- Holds a small warning beacon in front of an upright 4 mm steel wall on a loader.
- Datum: the wall's front face, at the height of the centre of the beacon's foot.
- The foot's centre lies 31 mm ahead of the wall. The beacon leans forward by 28°, which keeps it clear of a lid edge 13 mm ahead of the wall and 27 mm up.
- The wall ends 19 mm up, under a 6 mm frame that is welded on after the tab and juts 7.5 mm ahead of the wall.
- Beacon: foot 48 mm across, M12 stud 20 mm long, nut 10.8 mm high, mass 115 g.
- Load: only vibration and knocks.
- 80 a year.

A beacon of 115 g needs no bracket with ribs. A piece of 50 × 6 mm flat bar in S235 is enough, and its 50 mm width just covers the 48 mm foot.

The lean is made by the saw. The rear end is cut at 28°, so it lies flat on the upright wall and is welded there, and the tab then slopes by itself. The weld runs along the underside and up both sides, not along the top: the tab's top edge meets the wall 16.5 mm up, and the 2.5 mm left under the frame is too little for a fillet. The slanted cut replaces a bend.

Along the top the tab is 60 mm long: 25 mm ahead of the stud and 35 mm behind it, since 31 mm / cos 28° = 35 mm. One 13.5 mm hole takes the stud. Tab and nut use 6 + 10.8 = 16.8 mm of the stud's 20 mm, so the nut is fully engaged.

The part in CadQuery (millimetres):

```python
"""Beacon tab, drawn lying flat.

The origin is the centre of the beacon's foot, on the tab's top face; x runs back to the wall, and z is the beacon's axis.
On the loader the tab is tilted by BEACON_LEAN, with its rear end up. WALL_X and BEACON (x, z) are places on the loader.
"""

import math
import cadquery as cq

WALL_X = -327
TOP_T = 6
BEACON = (-358, 540)
BEACON_LEAN = 28

CLEAR = {3: 3.4, 4: 4.5, 5: 5.5, 6: 6.6, 8: 9, 10: 11, 12: 13.5, 16: 17.5}
TAB_W, TAB_BACK = 50, (WALL_X - BEACON[0]) / math.cos(math.radians(BEACON_LEAN))

tab = (
    cq.Workplane("XZ")
    .polyline([
        (-TAB_W / 2, 0),
        (TAB_BACK, 0),
        (TAB_BACK - TOP_T * math.tan(math.radians(BEACON_LEAN)), -TOP_T),
        (-TAB_W / 2, -TOP_T),
    ])
    .close()
    .extrude(TAB_W / 2, both=True)
    .faces(">Z")
    .workplane(origin=(0, 0, 0))
    .hole(CLEAR[12])
)

result = tab
```
